This part gives a prosthetic wrist its clicks as the hand is turned. It turns with the hand and faces a fixed steel floor, our datum, with eighteen 2 mm holes on a 9 mm radius. Six 3 mm balls ride on these holes, each backed by a spring 2.8 mm across that is 6.4 mm long at 13 N. The clicks hold up to 0.9 N m.

Forward of the floor: a clip 12 mm across fills the first 0.7 mm. A 10 mm electrical socket is bonded in on the axis from 2.2 to 11 mm. A centring spring, 17.8 mm across, presses back with 65 to 100 N; its rear end is at 9.5 mm. It pushes a 19.8 mm piston, which needs a guide as far as 23.5 mm. Around everything turns a ring with a 22 mm bore. Torque leaves through two opposite keyways in the hub, 3.06 mm wide, open from 20.3 to 23.5 mm and out to 16 mm radius. The surrounding ring is slotted there; once it has turned 15°, the part must slide back 1.2 mm into two notches of it, 3.5 mm wide, and hold it. To be released, the hand first moves 0.3 mm towards the floor, and the part must not touch it. The balls must stay in when the hand is off. 100 a year.

The part is a cup: a thick floor for the six detents and a thin skirt that guides the piston. I turn it from both ends in stainless 304. It doesn't rust under sweat, and it is soft enough to be staked.

Outside it is 21.94 mm, to run in the 22 mm ring; the 20 mm bore leaves a skirt of about 1 mm. The six blind holes are 3.1 mm wide and 8.35 mm deep, and leave 0.8 mm of floor under the centring spring. Three small lugs punched into each mouth narrow it to 2.7 mm, so a 3 mm ball can stand out but not fall out. None of them lies at the hole's outer side, where the wall is only 0.42 mm thick, and 0.22 mm at the mouth. There the punch would bulge it into the ring, which leaves 0.03 mm of play all round. The nearest lugs start 40° to either side, where the wall is 0.73 mm thick, and 0.53 mm at the mouth.

A recess 13.2 mm wide in the rear face clears the clip. Two ears, 3 mm wide and 2 mm thick, reach out to 15 mm radius. They bear on the hub at about 14 mm, so 0.9 N m puts some 32 N on each. They start 1.2 mm above the keyway's floor, which is the travel asked for.

CAD program (build123d, mm):

```python
"""Lock sleeve. z points forward; the steel floor, the brief's datum, lies at z = -18."""

from collections import namedtuple
from math import acos, cos, radians, sin, tan
from build123d import *

Z = Vector(0, 0, 1)
CUT = Mode.SUBTRACT
PITCH = {1.6: 0.35, 2: 0.4, 2.5: 0.45, 3: 0.5, 4: 0.7, 6: 0.5, 38: 1}
Bore = namedtuple("Bore", "at way d depth kind blind sink", defaults=("drill", False, 0))
COUPLING_FLOOR = -18
HUB_FACE = 5.5
PUSH_IN = 0.3
SLEEVE_D, SLEEVE_X, SLEEVE_FLOOR, SLEEVE_BORE_R = 22, COUPLING_FLOOR + PUSH_IN + 0.05, -8.5, 10
SLEEVE_EAR_W = 3
SLEEVE_EAR_R = 15
SLEEVE_EAR_X = 3.5
PLUNGERS = 6
DETENT_R = 9
DETENT_BALL = 3
DETENT_SEAT = -9.3
DETENT_LIP = 2.7
COAX_D = 10
COAX_FACE = -15.8
E_CLIP_D = 12


def polar(r, angle):
    return r * cos(radians(angle)), r * sin(radians(angle))


def outline(corners):
    """A sketch through corners (u, v), or (u, v, radius) where they are rounded."""
    points, bends = [Vector(c[0], c[1]) for c in corners], []
    for k, (p, corner) in enumerate(zip(points, corners)):
        if len(corner) == 2:
            bends.append([p])
            continue
        back, on = (points[k - 1] - p).normalized(), (points[(k + 1) % len(points)] - p).normalized()
        half, r = acos(back.dot(on)) / 2, corner[2]
        bends.append([p + back * (r / tan(half)), p + (back + on).normalized() * (r / sin(half) - r), p + on * (r / tan(half))])
    edges = []
    for bend, following in zip(bends, bends[1:] + bends[:1]):
        if len(bend) == 3:
            edges.append(Edge.make_three_point_arc(*bend))
        if (following[0] - bend[-1]).length > 1e-6:
            edges.append(Edge.make_line(bend[-1], following[0]))
    return Face(Wire(edges))


def boss(at, way, d, length, mode=Mode.ADD):
    extrude(Face(Wire.make_circle(d / 2, Plane(Vector(at), z_dir=way))), amount=length, dir=way, mode=mode)


def spin(corners, mode=Mode.ADD):
    """Revolves a sketch of (radius, z) about z."""
    revolve(Plane.XZ * outline(corners), Axis.Z, mode=mode)


def pilot(hole):
    """Diameter and full depth of the drill that makes or starts a hole."""
    if hole.kind == "tap":
        return hole.d - PITCH[hole.d], hole.depth + 1.6 * PITCH[hole.d] * hole.blind
    if hole.kind == "ream":
        return round((hole.d - 0.15) * 20) / 20, hole.depth + 0.6 * hole.blind
    return hole.d, hole.depth


def drill(holes):
    for hole in holes:
        mouth, (d, depth) = Plane(Vector(hole.at), z_dir=hole.way), pilot(hole)
        boss(hole.at, hole.way, hole.d, hole.depth, CUT)
        if hole.blind and hole.kind != "flat":
            boss(hole.at, hole.way, d, depth, CUT)
            add(Solid.make_cone(d / 2, 0, d / 2 * tan(radians(20)), mouth.offset(depth)), mode=CUT)
        if hole.sink:
            add(Solid.make_cone(hole.sink / 2, 0, hole.sink / 2, mouth), mode=CUT)


SLEEVE_R = SLEEVE_D / 2 - 0.03
LOCK_SLEEVE = [(COAX_D / 2, COAX_FACE), (E_CLIP_D / 2 + 0.6, COAX_FACE), (E_CLIP_D / 2 + 0.6, SLEEVE_X), (SLEEVE_R - 0.2, SLEEVE_X), (SLEEVE_R, SLEEVE_X + 0.5),
               (SLEEVE_R, SLEEVE_EAR_X), (SLEEVE_EAR_R, SLEEVE_EAR_X), (SLEEVE_EAR_R, HUB_FACE), (SLEEVE_BORE_R + 0.3, HUB_FACE), (SLEEVE_BORE_R, HUB_FACE - 0.3),
               (SLEEVE_BORE_R, SLEEVE_FLOOR + 0.8), (SLEEVE_BORE_R - 0.8, SLEEVE_FLOOR), (COAX_D / 2, SLEEVE_FLOOR)]
PLUNGERS_AT = [polar(DETENT_R, 90 + 360 * k / PLUNGERS) for k in range(PLUNGERS)]
LOCK_SLEEVE_HOLES = [Bore((*at, SLEEVE_X), Z, DETENT_BALL + 0.1, DETENT_SEAT - SLEEVE_X, "flat", True) for at in PLUNGERS_AT]


def stake(holes, mouth_d):
    """Punches three lugs into the mouth of each hole, so that its ball stays in when the hand is off."""
    for hole in holes:
        # The mouth's x points away from the sleeve's axis, where the wall is too thin for a lug
        wall, mouth = hole.d / 2 + 0.05, Plane(Vector(hole.at), x_dir=Vector(hole.at[0], hole.at[1], 0), z_dir=hole.way)
        lug = Plane.XZ * outline([(mouth_d / 2, 0.08), (wall, 0.08), (wall, 0.55)])
        for angle in (40, 160, 280):
            revolve(mouth * (Rot(0, 0, angle) * lug), Axis(mouth.origin, hole.way), 40)


staked = True

# Two ears in the hub's keyways pass the detents' torque to the hand; the seated balls' centres lie 0.8 inside their bores
with BuildPart() as sleeve:
    spin(LOCK_SLEEVE)
    with BuildSketch(Plane.XY.offset(SLEEVE_EAR_X)):
        Circle(SLEEVE_EAR_R + 1)
        Circle(SLEEVE_R, mode=CUT)
        Rectangle(3 * SLEEVE_EAR_R, SLEEVE_EAR_W, mode=CUT)
    extrude(amount=HUB_FACE - SLEEVE_EAR_X, mode=CUT)
    drill(LOCK_SLEEVE_HOLES)
    if staked:
        stake(LOCK_SLEEVE_HOLES, DETENT_LIP)

result = sleeve.part
```
